Design the operating front of a soldering iron's temperature controller, 300 a year, for a case whose front opening is 117 mm wide between its side laps and 294 mm high, starting 1.5 mm above the case's underside. From the case's middle and underside: M3 nuts sit in bent flanges at x = ±52, heights 11, 186 and 286; a control module behind hangs on four studs at x = ±36, heights 178 and 254, with three 12 mm round keys at x = -20, 0 and 20, height 189, and a 60 x 38 mm display, 54 x 32 mm of it to be seen, centred at height 230. An upright snap-in rocker switch for the 220 V mains, needing 22 x 28 mm in 1.5 mm sheet, goes at x = 29, height 108. An earth lead with a ring terminal for M3 comes to the rear face at x = -30, height 108, and the front should show no screws but those of the case.

It is a flat plate, so laser cutting gives the whole outline and every window in one pass. I take 1.5 mm steel, the thickness that the rocker's catches grip, and powder coat it.

The plate measures 115 x 293 mm, which leaves 1 mm at each side and half a millimetre at top and bottom for coating and bending errors. The case screws get 3.8 mm holes, because their nuts sit beyond a bend and scatter more than drilled threads.

The module's studs are standoffs welded to the rear face, so the plate has no holes there and the front stays clean. A fifth standoff, M3 x 8, is welded on at x = -30, height 108, for the earth lead, because the rocker carries mains and the operator touches this plate. Its free end and thread are masked for coating, and a toothed washer goes under the terminal; the case screws alone are no sure earth through the powder coat. Key holes of 12.6 mm leave 0.3 mm all round, enough for a key to move without rubbing. The display window is 54 x 32 mm, so the plate covers 3 mm of the display's rim on every side.

The part in build123d (millimetres):

```python
"""Case face, without its welded standoffs. It lies on its rear face: x from the case's middle, y up from the case's underside, z out to the front."""

from functools import cache
from build123d import *

WIDE = {3: 3.8, 4: 4.8}  # clearance holes whose threads lie beyond a bend
SHEET_T = 1.5
ROCKER_HOLE, ROCKER_R = (28, 22), 1.1  # KCD4 rocker
CASE_W = 120
CASE_H = 297
FACE_SCREW_X = 52
FACE_SCREW_Z = (11, 186, 286)
DISPLAY_Z, DISPLAY_W, DISPLAY_H, KEY_X, KEY_Z, KEY_D, CASE_ROCKER = 230, 54, 32, (-20, 0, 20), 189, 12, (29, 108)
CUT = Mode.SUBTRACT


def area(x0, x1, y0, y1, r=0, mode=Mode.ADD):
    with Locations(((x0 + x1) / 2, (y0 + y1) / 2)):
        if r:
            RectangleRounded(abs(x1 - x0), abs(y1 - y0), r, mode=mode)
        else:
            Rectangle(abs(x1 - x0), abs(y1 - y0), mode=mode)


def discs(d, spots=((0, 0),), mode=CUT):
    with Locations(*spots):
        Circle(d / 2, mode=mode)


FACE_SCREWS = [(s * FACE_SCREW_X, z) for s in (-1, 1) for z in FACE_SCREW_Z]
CASE_SIDE_X = CASE_W / 2 - SHEET_T


@cache
def make_case_face():
    with BuildPart() as face:
        with BuildSketch():
            area(1 - CASE_SIDE_X, CASE_SIDE_X - 1, 2, CASE_H - 2, 1.5)
            discs(WIDE[3], FACE_SCREWS)
            discs(KEY_D + 0.6, [(x, KEY_Z) for x in KEY_X])
            with Locations((0, DISPLAY_Z)):
                Rectangle(DISPLAY_W, DISPLAY_H, mode=CUT)
            with Locations(CASE_ROCKER):
                RectangleRounded(*ROCKER_HOLE, ROCKER_R, rotation=90, mode=CUT)
        extrude(amount=SHEET_T)
    return face.part


result = make_case_face()
```
